- Closes the palm side of a prosthetic hand and gives held objects something to rest on.
- Datum: 2.6 mm above the middle knuckle's axis; X to the fingertips, Y to the little finger, Z out of the back.
- Frame: flat underside at Z -12, 83 mm wide at the knuckles, 49.5 at the wrist (X -88). Its front edge is at X -14.5, and at -20.5 before the little finger.
- Screws: M2.5 from the palm, at (-26, 10), (-52, 42.5), (-82, 25.5).
- Wrist tongue: 30 wide about Y 7, to X -75.5, down to Z -18.5.
- Thumb: needs the space at Y below -4, forward of X -77.
- Thumb's cable, 1.6 mm: comes in at X -59.5 and must be held at (-33, 15).
- Grip pad: rubber, 38 × 33 × 1, glued on, with a 5.2 mm hole over the front screw.
- Load: about 120 N spread over the pad.
- Sweat, knocks; 50 a year.

A hand's heel is a free curve, and 50 a year would not pay for a mould. The cover is therefore printed in PA12, as a shell of about 1.6 mm.

It rises from 9.6 mm at the front edge to 24.4 mm near the wrist, a ramp that carries an object toward the fingers. The thumb's side is cut away at Y -3.5. A flat seat, sloped by 8 degrees, takes the rubber pad, on which 120 N makes a pressure of 0.1 MPa. The shell must carry that in bending, and as drawn it is too thin there. The seat leaves 1.2 to 1.4 mm of it, free over some 42 mm between walls and posts; taken as a round plate that rests on its rim, it sees about 1.25 × 0.1 × 21² / 1.3² = 33 MPa. Printed PA12 breaks at about 45, and well below that when it is loaded thousands of times. Before it is made, the shell must be thickened inward to 2.5 mm under the pad and round it, which brings the stress down to 9 MPa.

Three posts stand on the frame round the screws, with 2 mm of floor under each head, so that tightening does not bend the shell. The wrist's tongue has a pocket with 0.2 mm to each side.

The cable enters by a notch in the rim, 3 mm wide and 2 deep. Inside, a small post has a groove 1.35 mm deep, which squeezes the 1.6 mm cable against the frame, so a pull never reaches its plug.

CAD program (CadQuery, mm):

```python
"""Palm cover. A ramp up to the heel of the hand, beside the thumb's root."""

import math
import cadquery as cq

THUMB_X = -53
WRIST = (-88, 7, -10)  # middle of the hub's face
CABLE_D = 1.6
CABLE_PINCH = 1.35
CABLE_SLOT_X = -6.5
CHASSIS_BOTTOM = -12
CHASSIS_FRONT, CHASSIS_FRONT_LITTLE, FRONT_STEP = -14.5, -20.5, (21, 30)
THUMB_SIDE, LITTLE_SIDE = (-31.5, CHASSIS_FRONT, -18), (51.5, -25, 31.5)  # Y at the knuckles, X where it begins to run in, Y at the wrist
COVER_SCREWS = [(-37.5, -23), (-26, 10), (-52, 42.5), (-82, 25.5)]  # the first holds the back cover only
WALL = 1.6
COVER_FLOOR = 2
BOSS_R = 3.3
PALM_ROWS = [(WRIST[0], -23, 2.1, 0), (-80, -24.4, 2.7, 0), (-74, -23.8, 3.1, 0), (-68, -21.2, 3.4, 0), (-60, -18.2, 3.8, 0), (-40, -15.2, 4.5, 0),
             (-22, -12.6, 5, 0), (CHASSIS_FRONT, -9.6, 4, 0)]
KNUCKLE_LINE = [(-31.5, 0), (-31.5, 7), (-31.2, 14), (-27.8, 20.9), (-20, 24.3), (-14.5, 23), (-10, 21.3), (-5.5, 23.9), (0, 25.3), (5.5, 24.1), (10, 22.6),
                (14.5, 23), (20, 23.8), (25.5, 22.6), (30, 20.9), (34.5, 20.6), (40, 21.3), (47.8, 17.9), (51.2, 11), (51.5, 5), (51.5, 0)]
PALM_EDGE, PALM_HEEL = -3.5, -77.2  # the palm cover leaves the thumb's side open
PALM_PAD, PALM_PAD_AT, PALM_PAD_SLOPE = (38, 33), (-41, 16.5, -26.9), 8.2
PALM_NOTCH, PALM_POST, PALM_POST_X = (3, 2), (3.5, 4.4), -33  # for the thumb's cable: a notch in its rim, and a post that clamps it on the chassis
TONGUE_R, TONGUE_L, TONGUE_T = 15, 12.5, 6.5
THUMB_SOCKET = (-43, 15)


def even(rows, count, weight=0.5):
    """Rows at even steps, on curves that pass through the given ones and never overshoot them."""
    steps = [math.hypot(b[0] - a[0], max(abs(v - u) for u, v in zip(a[1:6], b[1:6])) * weight) for a, b in zip(rows, rows[1:])]
    rates = [[(v - u) / h for u, v in zip(a, b)] for a, b, h in zip(rows, rows[1:], steps)]
    slopes = [rates[0], *([2 * p * q / (p + q) if p * q > 0 else 0 for p, q in zip(a, b)] for a, b in zip(rates, rates[1:])), rates[-1]]
    out = []
    for i in range(count):
        s, k = i * sum(steps) / (count - 1), 0
        while k < len(steps) - 1 and s > steps[k]:
            s, k = s - steps[k], k + 1
        t, h = s / steps[k], steps[k]
        out.append([(1 + 2 * t) * (1 - t) ** 2 * a + t * (1 - t) ** 2 * h * p + t * t * (3 - 2 * t) * b + t * t * (t - 1) * h * q
                    for a, b, p, q in zip(rows[k], rows[k + 1], slopes[k], slopes[k + 1])])
    return out


def palm_sides(x):
    """Y of the palm's edges at X. Toward the wrist the thumb's side runs in straight, the little finger's by an arc."""
    (y0, x0, w0), (y1, x1, w1) = THUMB_SIDE, LITTLE_SIDE
    radius = ((WRIST[0] - x1) ** 2 + (y1 - w1) ** 2) / (2 * (y1 - w1))
    return y0 + (w0 - y0) * min(x - x0, 0) / (WRIST[0] - x0), y1 - radius + math.sqrt(radius ** 2 - min(x - x1, 0) ** 2)


def dome(rows, rim, wall=0):
    """A cover's body over the palm's outline; with a wall, the room inside it, which runs through the rim."""
    middle, half = (LITTLE_SIDE[0] + THUMB_SIDE[0]) / 2, (LITTLE_SIDE[0] - THUMB_SIDE[0]) / 2
    knuckles = [((y - middle) / half, z / max(z for _, z in KNUCKLE_LINE)) for y, z in KNUCKLE_LINE]
    wires = []
    for x, high, full, bumps in even(rows, 16, 0):
        y0, y1, way = palm_sides(x)[0] + wall * 1.1, palm_sides(x)[1] - wall * 1.1, math.copysign(1, high)
        foot, top = rim - way * wall / 2, rim + high - way * wall * 1.1
        points = []
        for u, v in knuckles:
            size = bumps + (1 - bumps) / (abs(u) ** full + v ** full) ** (1 / full)
            points.append(cq.Vector(x, (y0 + y1) / 2 + (y1 - y0) / 2 * u * size, foot + (top - foot) * v * size))
        wires.append(cq.Wire.assembleEdges([cq.Edge.makeSpline(points, parameters=[float(i) for i in range(len(points))]),
                                            cq.Edge.makeLine(points[-1], points[0])]))
    return cq.Workplane(obj=cq.Solid.makeLoft(wires))


def behind_knuckles(back):
    """The plan of the hand behind the chassis's front edge, from this far back."""
    return [(CHASSIS_FRONT - back, -60), (CHASSIS_FRONT - back, FRONT_STEP[0]), (CHASSIS_FRONT_LITTLE - back, FRONT_STEP[1]), (CHASSIS_FRONT_LITTLE - back, 60),
            (WRIST[0] + back - (not back), 60), (WRIST[0] + back - (not back), -60)]


slope = math.radians(PALM_PAD_SLOPE)
PALM_PAD_PLACE = cq.Plane(origin=PALM_PAD_AT, xDir=(math.cos(slope), 0, math.sin(slope)), normal=(math.sin(slope), 0, -math.cos(slope)))

room = (
    dome(PALM_ROWS, CHASSIS_BOTTOM, WALL)
    .intersect(cq.Workplane("XY").polyline(behind_knuckles(WALL)).close().extrude(-50))
    .cut(cq.Workplane("XY").box(80, 60, 50, centered=False).translate((PALM_HEEL - WALL, PALM_EDGE + WALL - 60, -50)))
    .cut(cq.Workplane("XY").pushPoints(COVER_SCREWS[1:]).circle(BOSS_R + 0.6).extrude(-50))
    .cut(cq.Workplane("XY").rect(*PALM_POST).extrude(-50).edges("|Z").fillet(1).translate((PALM_POST_X, THUMB_SOCKET[1], 0)))
)

front = (
    cq.Workplane("XY")
    .polyline([(CHASSIS_FRONT + 1, FRONT_STEP[0] - 1.5), (CHASSIS_FRONT_LITTLE, FRONT_STEP[1]), (CHASSIS_FRONT_LITTLE, 60), (CHASSIS_FRONT + 1, 60)])
    .close()
    .extrude(-50)
)
thumb_side = cq.Workplane("XY").box(80, 60, 50, centered=False).edges("|Z").fillet(1).translate((PALM_HEEL, PALM_EDGE - 60, -50))
tongue = (  # the hub's tongue
    cq.Workplane("XY", origin=(WRIST[0], WRIST[1], CHASSIS_BOTTOM + 1))
    .rect(2 * TONGUE_L + 0.4, 2 * TONGUE_R + 0.4)
    .extrude(-(TONGUE_T + 1.3))
)
notch = cq.Workplane("XY", origin=(THUMB_X + CABLE_SLOT_X, PALM_EDGE, CHASSIS_BOTTOM)).box(PALM_NOTCH[0], 4 * WALL, 2 * PALM_NOTCH[1])
clamp = cq.Workplane("XY", origin=(PALM_POST_X, THUMB_SOCKET[1], CHASSIS_BOTTOM)).box(PALM_POST[0], CABLE_D + 0.1, 2 * CABLE_PINCH)
pad = (
    cq.Workplane(PALM_PAD_PLACE)
    .placeSketch(cq.Sketch().rect(PALM_PAD[0] + 0.4, PALM_PAD[1] + 0.4).vertices().fillet(9.2))
    .extrude(3)
)
screws = cq.Workplane("XY", origin=(0, 0, CHASSIS_BOTTOM - COVER_FLOOR)).pushPoints(COVER_SCREWS[1:])

cover = (
    dome(PALM_ROWS, CHASSIS_BOTTOM)
    .cut(front)
    .cut(thumb_side)
    .cut(room)
    .cut(tongue)
    .cut(notch)
    .cut(clamp)
    .cut(pad)
    .cut(screws.circle(5.2 / 2).extrude(-30, combine=False))
    .cut(screws.circle(2.8 / 2).extrude(COVER_FLOOR + 1, combine=False))
)

result = cover
```
